Three motor drives of a battery truck are to be fitted and wired on the bench, then put into the truck as one unit. The part carries them and leads their heat into the steel wall behind.

Positions from the truck's centre line (y) and the floor (z), in mm:

- Wall: flat, with M6 threads at y 245 and 335, z 435 and 775.
- Free field: y 175 to 394, z 380 to 790.
- Traction inverter, 150 x 120, 1.5 kg: M4 screws at (209, 648) and (371, 752).
- Pump controller, 150 x 80, 1.0 kg: M4 at (209, 548) and (371, 612).
- Steering drive, 150 x 60, 0.4 kg: M4 at (209, 463) and (371, 507).
- The M4 screws reach 5 beyond the units' backs and must not touch the wall.
- The units are bolted down from the front only. Dry, closed space. 200 a year.

Heat settles the material. Aluminium 5052 conducts it more than twice as well as mild steel, and a flat plate lies on the wall with its whole back. Nothing is folded or set on spacers, since an air gap would stop the heat.

At 6 mm the plate takes the M4 screws' 5 mm in its own threads and still keeps their tips off the wall. Less than 3 kg hangs on it, so strength asks for nothing more.

It measures 180 x 365 mm. The height lets the four M6 screws sit above and below the units, where a key reaches them with everything mounted. The width covers the units' screws at y 209 and 371. Outline and holes are laser-cut in one go, then the six M4 holes are tapped. The aluminium stays bare, as paint would hinder the heat.

CAD program (FreeCAD, mm):

```python
"""Lower panel."""

import FreeCAD as App
import Part
from FreeCAD import Vector

BULK_X = -162
BULK_T = 6
BULK_BACK = BULK_X - BULK_T
PANEL_T = 6
PANEL_X = BULK_BACK - PANEL_T
LOWER_UNITS = {"Traction inverter": (290, 700, 150, 120, 60, 4, 3), "Pump controller": (290, 580, 150, 80, 50, 5, 2), "Steering drive": (290, 485, 150, 60, 40, 4, 2)}
LOWER_PANEL_SCREWS = [(y, z) for y in (245, 335) for z in (435, 775)]
X = Vector(1, 0, 0)
SIDES = (-1, 1)
CLEAR = {3: 3.4, 4: 4.5, 5: 5.5, 6: 6.6, 8: 9, 10: 11, 12: 13.5, 16: 17.5}


def rod(d, at, way, long):
    return Part.makeCylinder(d / 2, long, Vector(*at), way)


def unit_screws(y, z, wide, high, *_):
    return [(y + side * (wide / 2 + 6), z + side * (high / 2 - 8)) for side in SIDES]


def make_lower_panel():
    plate = Part.makeBox(PANEL_T, 380 - 200, 787 - 422, Vector(PANEL_X, 200, 422))
    corners = [e for e in plate.Edges if abs(e.Length - PANEL_T) < 1e-6]
    plate = plate.makeFillet(4, corners)
    holes = [rod(CLEAR[6], (PANEL_X, y, z), X, PANEL_T) for y, z in LOWER_PANEL_SCREWS]
    holes += [rod(4, (PANEL_X, y, z), X, PANEL_T) for unit in LOWER_UNITS.values() for y, z in unit_screws(*unit)]
    return plate.cut(holes)


result = make_lower_panel()
Part.show(result)
```
